Chuck key, main part. It reaches into a pinion in the chuck's side and turns it by hand.

Take the chuck's axis as datum and measure outward. The socket is 8 mm square, from 49 down to 39, at the bottom of a 20 mm bore that opens at the rim, 50 out. Open jaws reach 61.4 out, and the hand has to turn past them. A crossbar drives the shank: its arms are 7.45 across, and its middle 12 mm is 7.55, to be held tight.

The user finds the socket by feel, often with chips about. Normal torque is 20 N m; allow for 60 N m from someone leaning on it. It lives on the bench in coolant mist. One goes with each chuck, 1,000 a year.

The square tip decides the material. At 7.8 across, 60 N m gives a shear of 4.81 x 60,000 / 7.8³ = 608 MPa, and normal use about 200. That calls for 42CrMo4 with a hardened tip. The shank is turned, the square milled, and the whole blackened against the mist.

The tip is 16 long for a 10 deep socket, so the thicker part stays outside the rim. A cone on its end narrows to 6.1, less than the socket's width, so it drops in at any angle and the flats then find their place. The square's corners are turned down to 10.5.

The body is 14 across, which leaves 3.25 mm of steel each side of the reamed 7.5 cross hole. With 60 mm of length and the hole 8 from the end, the bar turns about 25 mm outside the open jaws, enough for fingers.

CAD program (FreeCAD, mm):

```python
"""Key shank. z runs from the crossbar's end (0) to the tip (60): toward the chuck's axis, so opposite to the brief's outward measure."""

import FreeCAD as App
import Part
from FreeCAD import Vector

SQUARE = 8
SHANK_D = 14
SHANK_L = 60
TIP_L = 16
TAPER_L = 6
BAR_D = 7.5
BAR_Z = 8
TIP_LEAD, CENTRE_HOLE = 2.2, 4.5  # the cone on the tip runs into the flats, and finds the socket


def chamfered(outline):
    """The (diameter, z) corners of a half section; a third number chamfers that corner."""
    corners = []
    for before, (d, z, *size), after in zip(outline[-1:] + outline, outline, outline[1:] + outline):
        ways = [Vector((other[0] - d) / 2, other[1] - z, 0).normalize() * size[0] for other in (before, after) if size]
        corners += [(d + 2 * way.x, z + way.y) for way in ways] or [(d, z)]
    return corners


def turned(outline):
    """Revolves a half section about Z."""
    points = [Vector(d / 2, 0, z) for d, z in chamfered(outline)]
    section = Part.Face(Part.makePolygon(points + points[:1]))
    return section.revolve(Vector(0, 0, 0), Vector(0, 0, 1), 360)


TIP_D, TIP_SQUARE = 10.5, SQUARE - 0.2
KEY_SHANK = [(0, CENTRE_HOLE / 2), (CENTRE_HOLE, 0), (SHANK_D, 0, 1), (SHANK_D, SHANK_L - TIP_L - TAPER_L), (TIP_D, SHANK_L - TIP_L),
             (TIP_D, SHANK_L, TIP_LEAD), (0, SHANK_L)]

shank = turned(KEY_SHANK)

around = Part.makeCylinder(SHANK_D, TIP_L, Vector(0, 0, SHANK_L - TIP_L))
square = Part.makeBox(TIP_SQUARE, TIP_SQUARE, TIP_L, Vector(-TIP_SQUARE / 2, -TIP_SQUARE / 2, SHANK_L - TIP_L))
shank = shank.cut(around.cut(square))

bar = Part.makeCylinder(BAR_D / 2, 2 * SHANK_D, Vector(-SHANK_D, 0, BAR_Z), Vector(1, 0, 0))
shank = shank.cut(bar)

result = shank.removeSplitter()
Part.show(result)
```
